Three insulated wires, each 1.1 mm across and lying side by side, leave a micro servo through its end wall, and something must close the opening round them and protect them from its edge. The wall is 1.05 mm thick. The opening is 4.5 mm wide and 2.1 mm high, centred on the wires, and is open at the bottom until the flat edge of a tray-shaped cover, whose wall is 1 mm thick, closes it.

Inside, a circuit board lies 1.65 mm below the wires' middle, and two screw columns beside the opening leave a width of 5.05 mm. Outside, the mount has a slot 6 mm wide. The wires are pulled and bent in handling, in dust and damp air but not in water. They must slide freely until the cover is on. Plan for 100,000 pieces a year.

A soft block can fill the opening and hold the wires at once, so I mould it in thermoplastic elastomer. The neck is 4.5 mm wide and 2.5 mm high in an opening of 2.1. The cover therefore squeezes it by 0.4 mm, onto wall and wires together. Before that the wires should slide, so that the block can be threaded on and moved into place. A slot of 3.3 × 1.1 mm is exactly the size of the three wires, and soft elastomer drags on them, so I make the slot 3.5 × 1.3 mm. Of the cover's 0.4 mm, 0.2 closes the slot and 0.2 grips the wires.

Inside the wall a flange 0.7 mm thick, 5 mm wide and 3.1 mm high fits between the screw columns and keeps it from being drawn out. It reaches 1.55 mm below the wires' middle and clears the board by 0.1 mm.

Outside, the block is 5 mm wide and runs on for 3.8 mm, so that the wires bend beyond the wall's edge; its end is rounded. The mould parts along the lead, a slide forms the slot, and the gate is on the flange, out of sight. How hard a pull the squeeze resists is to be tested.

The part in FreeCAD (millimetres):

```python
"""Grommet. Along X from the outside of the end wall, about the lead's middle."""

import math
import FreeCAD as App
import Part
from FreeCAD import Vector

LENGTH = 23
WALL, DRAFT = 1, 0.5  # thickness of the cover's wall, and draft of the case's walls in degrees
EDGE_R = 0.4
LOW_SEAM = 3.6
HIGH_SEAM = 15.8
PLAY = 0.05  # by which the end wall is thicker than the cover's
MIDDLE_WALL = WALL + PLAY  # thickness of the end wall at the lower seam, where the cover meets it
LEAD_IN = 0.3
WIRE_D = 1.1
SLOT_PLAY = 0.2  # on the slot's width and height: the wires slide until the cover squeezes the neck
GROMMET_W, GROMMET_H, GROMMET_NECK_W, GROMMET_TIP_X = 5, 2.5, 4.5, 15.2
GROMMET_FLANGE = (0.7, 5, 3.1)  # thick, wide, high


def lean(height):
    """What a wall loses to its draft over that height."""
    return height * math.tan(math.radians(DRAFT))


def block(x, length, width, height):
    """Box from x along X, centred on the X axis."""
    return Part.makeBox(length, width, height, Vector(x, -width / 2, -height / 2))


def rounded_block(x, length, width, height, radius):
    """The same with its edges along X rounded."""
    box = block(x, length, width, height)
    return box.makeFillet(radius, [e for e in box.Edges if e.BoundBox.XLength > length / 2])


def slot(x, length, width, height):
    """Bar from x along X with round ends in Y, centred on the X axis."""
    r = height / 2
    y = width / 2 - r
    profile = Part.Wire([
        Part.LineSegment(Vector(x, -y, -r), Vector(x, y, -r)).toShape(),
        Part.Arc(Vector(x, y, -r), Vector(x, y + r, 0), Vector(x, y, r)).toShape(),
        Part.LineSegment(Vector(x, y, r), Vector(x, -y, r)).toShape(),
        Part.Arc(Vector(x, -y, r), Vector(x, -y - r, 0), Vector(x, -y, -r)).toShape(),
    ])
    return Part.Face(profile).extrude(Vector(length, 0, 0))


LOW_INSET = lean(HIGH_SEAM - LOW_SEAM)
END_WALL_X = LENGTH / 2 - LOW_INSET  # outside of the end wall at the lower seam

flange_t, flange_w, flange_h = GROMMET_FLANGE
tip = GROMMET_TIP_X - END_WALL_X
grommet = rounded_block(0, tip, GROMMET_W, GROMMET_H, 2 * EDGE_R)
grommet = grommet.makeFillet(LEAD_IN, [e for e in grommet.Edges if e.CenterOfMass.x > tip - 0.001])
neck = block(-MIDDLE_WALL, MIDDLE_WALL, GROMMET_NECK_W, GROMMET_H)
flange = rounded_block(-MIDDLE_WALL - flange_t, flange_t, flange_w, flange_h, EDGE_R)
grommet = grommet.fuse(neck).fuse(flange).removeSplitter()
grommet = grommet.cut(slot(-GROMMET_TIP_X, 2 * GROMMET_TIP_X, 3 * WIRE_D + SLOT_PLAY, WIRE_D + SLOT_PLAY))

result = grommet
Part.show(result)
```
